Parcels travel in a light foam box under a drone. The box needs a lid that a customer can lift out with one hand, and that costs little to replace.

- The box's mouth has a rebate 230 x 190 mm with 18 mm corners, 6 mm deep, its sides leaning in by 1.5°. The ledge in it is 4 mm wide.
- Nothing may stand above the box's top edge, because four sponge pads press on it in flight. They measure 30 x 12 mm and are centred 80 mm either side of the middle, 99 mm out on the long sides.
- The lid carries no load but its own weight and the pads' light touch.
- About 100 a year, plus spares.

A flat sheet is enough here: the rebate locates it and the pads hold it in flight. I cut it by laser from 6 mm expanded polypropylene foam, which is light, can be wiped clean and needs no tool, so spares are cheap.

Six millimetres fills the rebate flush with the top edge. The outline is 229.6 x 189.6 mm, a loose fit at the mouth that closes to about 0.1 mm in all at the bottom, where the sides lean in. The pads reach 1.8 mm over the lid's long edges, so it can't lift until the box is out of the aircraft.

With the lid flush there is nothing to grip, so it has a 25 mm finger hole, centred 90 mm from the middle toward one short side.

A round notch in the short side, 18 mm wide and about 5 mm deep, would be too small: an adult's fingertip is well over 10 mm thick, so it doesn't go into 5 mm, and the 4 mm ledge, which such a notch passes by only 1 mm, keeps it from reaching under the lid. The hole clears the ledge by 8 mm, so a finger can hook under the sheet and lift it; the price is a larger opening into the box.

The part in build123d (millimetres):

```python
"""Box lid."""

from build123d import *

BOX_SIZE = (238, 198)
BOX_WALL = 8
BOX_LID_T = 6


def box_outline(grow=0):
    with BuildSketch() as outline:
        RectangleRounded(BOX_SIZE[0] + 2 * grow, BOX_SIZE[1] + 2 * grow, 22 + grow)
    return outline.sketch


with BuildPart() as lid:
    with BuildSketch():
        add(box_outline(-BOX_WALL / 2 - 0.2))
        with Locations((90, 0)):  # finger hole, clear of the ledge
            Circle(12.5, mode=Mode.SUBTRACT)
    extrude(amount=BOX_LID_T)

result = lid.part
```
